After each squeeze of a caulking gun, this part keeps a smooth 7 mm rod from running back, until the thumb frees it. It hangs behind the frame on two shoulders, 17 mm wide overall, which bear on it 13.5 to 15.7 mm above the rod's axis; a neck 7 mm thick joins them to the frame. A spring, 9.4 mm inside and 11 mm outside, starts 2.8 mm ahead of the shoulders and 36 mm below the axis, points backward and up at 32°, and is 12 mm long when fitted, pressing with 9.5 N. The rod pushes back with 1,000 N in use and 2,000 N at most. Grip must not depend on more than 0.15 friction. Guns are used wet and dirty; 100,000 plates a year.

Tilted on the rod, the plate bites with two edges of its hole, and back pressure tilts it further. The closer those edges lie along the rod, the less friction is needed. The 7.3 mm hole is opened to 9 mm from behind, leaving a 1.3 mm land. At 9° of tilt its edges are 2.4 mm apart, and with the shoulders at least 13.3 mm up the plate it holds from 0.09.

A fork with an 8 mm slot straddles the neck, and its prongs bear on the shoulders. Below the rod the strip bends back into a rounded thumb tab, square to the spring, with a half-sheared 7.5 mm peg that centres the coil.

The part is stamped from 3 mm C45, 28 mm wide, bent, then hardened and zinc flake coated. I estimate about 1,000 MPa at the fork under 2,000 N, with more beside the hole. That leaves little reserve and needs testing.

CAD program (CadQuery, mm):

```python
"""Brake plate. The stem hangs down y from the rod's hole; the thumb tab is bent back toward x."""

import math
import cadquery as cq

ROD_D = 7
BRAKE_THICK = 3
BRAKE_HOLE, BRAKE_LAND, BRAKE_RELIEF, DRILL_POINT = 7.3, 1.3, 9, 118  # drilled wider from behind, so that a short land bites the rod
BRAKE_TOP, BRAKE_KNEE, TAB_LENGTH, TAB_SLOPE, BRAKE_RADIUS = 16.5, 22, 18, 32, 6
BRAKE_WIDTH, FORK_SLOT, FORK_ROOT, FORK_CORNER = 28, 8, 10.8, 1.5
RELIEF_DEEP = BRAKE_THICK - BRAKE_LAND - (BRAKE_RELIEF - BRAKE_HOLE) / 2 / math.tan(math.radians(DRILL_POINT / 2))
PEG_AT, PEG_D, PEG_HIGH = 8.5, 7.5, 1.5
BRAKE_TILT = math.degrees(math.acos(ROD_D / math.hypot(BRAKE_HOLE, BRAKE_LAND))
                          - math.atan2(BRAKE_LAND, BRAKE_HOLE))  # cocked on the rod

half = BRAKE_THICK / 2
bend = math.radians(TAB_SLOPE - BRAKE_TILT)
c, s = math.cos(bend), math.sin(bend)
mitre = half * math.tan(bend / 2)
end_x, end_y = TAB_LENGTH * s, -BRAKE_KNEE - TAB_LENGTH * c
inner_knee = (half, -BRAKE_KNEE + mitre)
outer_knee = (-half, -BRAKE_KNEE - mitre)

# the tab's middle plane: x across the plate, y up the tab, normal toward the peg
tab = cq.Plane(origin=(0, -BRAKE_KNEE, 0), xDir=(0, 0, 1), normal=(-c, -s, 0))

plate = (
    cq.Workplane("XY")
    .polyline([
        (-half, BRAKE_TOP),
        (half, BRAKE_TOP),
        inner_knee,
        (end_x + half * c, end_y + half * s),
        (end_x - half * c, end_y - half * s),
        outer_knee,
    ])
    .close()
    .extrude(BRAKE_WIDTH / 2, both=True)
)
plate = plate.edges(cq.selectors.NearestToPointSelector((*inner_knee, 0))).fillet(BRAKE_RADIUS)
plate = plate.edges(cq.selectors.NearestToPointSelector((*outer_knee, 0))).fillet(BRAKE_RADIUS + BRAKE_THICK)

# the rod's hole, with its relief and the drill's cone
rod_hole = (
    cq.Workplane("XY")
    .polyline([
        (-BRAKE_THICK, 0),
        (-BRAKE_THICK, BRAKE_HOLE / 2),
        (BRAKE_LAND - half, BRAKE_HOLE / 2),
        (half - RELIEF_DEEP, BRAKE_RELIEF / 2),
        (BRAKE_THICK, BRAKE_RELIEF / 2),
        (BRAKE_THICK, 0),
    ])
    .close()
    .revolve(360, (0, 0, 0), (1, 0, 0))
)
plate = plate.cut(rod_hole)

fork = (
    cq.Workplane("XY")
    .box(2 * BRAKE_THICK, BRAKE_TOP, FORK_SLOT, centered=(True, False, True))
    .edges("|X")
    .fillet(FORK_CORNER)
    .translate((0, FORK_ROOT, 0))
)
plate = plate.cut(fork)

# the tab's round end
tab_round = (
    cq.Workplane(tab)
    .center(0, BRAKE_WIDTH / 2 - TAB_LENGTH)
    .circle(BRAKE_WIDTH / 2)
    .extrude(BRAKE_THICK, both=True)
)
tab_waste = (
    cq.Workplane(tab)
    .center(0, -TAB_LENGTH)
    .rect(2 * BRAKE_WIDTH, BRAKE_WIDTH)
    .extrude(BRAKE_THICK, both=True)
    .cut(tab_round)
)
plate = plate.cut(tab_waste)

# a half-sheared peg for the spring
peg = cq.Workplane(tab).workplane(offset=half).center(0, -PEG_AT).circle(PEG_D / 2).extrude(PEG_HIGH)
dent = cq.Workplane(tab).workplane(offset=-half).center(0, -PEG_AT).circle(PEG_D / 2).extrude(PEG_HIGH)

result = plate.union(peg).cut(dent)
```
